- One of two runners on which a spraying drone lands; it joins two legs.
- The legs' fittings slide over it. They take an 18 mm round, are 44 mm long, and are centred 65 mm either side of the runner's middle. One 2.9 mm self-tapping screw holds each, from the outer side.
- A rubber sleeve 115 mm long is stretched over each end and is what touches the ground. A rubber plug closes each end.
- Ground contact must reach at least 230 mm ahead of and behind the middle, so that the drone doesn't pitch over.
- Load: a touchdown with a full tank puts 330 N on each sleeve, at worst at its tip.
- Wet soil and pesticide. 600 a year.

The fittings set the diameter at 18 mm, which leaves length and wall to choose. A length of 524 mm puts ground contact 262 mm out on both sides.

The weakest place is the outer edge of a leg fitting, 87 mm from the middle. With the load at the very tip the lever is 175 mm: 330 N x 175 mm = 58 N m. A wall of 1.5 mm gives 296 mm³, so 195 MPa, against about 240 MPa for 6061-T6. With the load in the middle of the sleeve it is 131 MPa.

Straight stock tube needs only sawing. A 2.3 mm pilot hole is drilled at each fitting, through the outer wall only, so that the screw cuts its own thread. These holes lie inside the fittings, clear of the highest stress. Anodising protects the tube.

CAD program (CadQuery, mm):

```python
"""Skid."""

import cadquery as cq

LEG_D = 18
LEG_Y = 65
SKID_L = 524
SKID_WALL = 1.5

TAPPING_PILOT = 2.3

skid = (
    cq.Workplane("XZ")
    .workplane(offset=-SKID_L / 2)
    .circle(LEG_D / 2)
    .circle(LEG_D / 2 - SKID_WALL)
    .extrude(SKID_L)
)
pilots = (
    cq.Workplane("YZ")
    .pushPoints([(side * LEG_Y, 0) for side in (-1, 1)])
    .circle(TAPPING_PILOT / 2)
    .extrude(LEG_D)
)

result = skid.cut(pilots)
```
